The forearm of a small robot arm rolls ±180° and then has to stop. Please design the loose piece that does it, 400 a year.

Measured from the roll axis, two grooves face each other on a mean radius of 37.5 mm, each 6.8 mm wide. The fixed ring is aluminium 6061-T6. Its groove is 4.5 mm deep, the forearm's is 7 mm deep, and the faces are 1 mm apart. A polyamide buffer in the forearm's groove, hollowed to a radius of 3.4 mm, pushes your piece along until it reaches the round end of the fixed groove. Those ends will be placed to suit your length, for 34° of travel each way.

Peak drive torque is 34 N m. A crash can put about 2.4 kN through the buffer. The grooves are greased and closed in.

Peak torque gives 34/0.0375 = 0.9 kN, a light load for steel, so the aim is the cheapest shape that slides freely.

A slice of round-edged flat bar will do if it can follow the curve. With a section of 16 × 6, the round ends' centres are 10 apart. Over that length the groove curves by 0.33, and a width of 6 leaves 0.8 of play, so a straight key passes. The bar's own round edges then meet the hollow buffer and the groove's end, and nothing needs milling.

The slice is 12 long, against 4.5 + 1 + 7 = 12.5 between the groove floors. That leaves 0.5 free, and it fills 6.5 of the forearm's groove.

In a crash the end bears on 6 × 4.5 = 27 mm²: 2,400/27 = 89 MPa, easy for C45. The ring's aluminium is the softer side, but yields only at about 240 MPa, so it holds too. Pieces are sawn from bright bar, tumbled to take off the burrs, and blackened.

The part in build123d (millimetres):

```python
"""Stop key of J4, the forearm's roll. A slice of round-edged flat bar.
The origin is not on the roll axis, but in the middle of the end that lies on the fixed groove's floor; z points to the forearm."""

from collections import namedtuple
from build123d import *

Stop = namedtuple("Stop", "r pin length depth buffer")
STOPS = {"J1": Stop(52, 8, 17.5, 12.5, "8 long"), "J2": Stop(60.7, 8, 35, 12.5, "8 long"), "J3": Stop(42, 8, 35, 12.5, "8"), "J4": Stop(37.5, 6, 12, 7, "6"), "J5": Stop(35, 6, 20, 7, "6")}
STOP_KEYS = {"J1": 36, "J4": 16}

with BuildPart() as key:
    with BuildSketch():
        SlotOverall(STOP_KEYS["J4"], STOPS["J4"].pin)
    extrude(amount=STOPS["J4"].length)

result = key.part
```
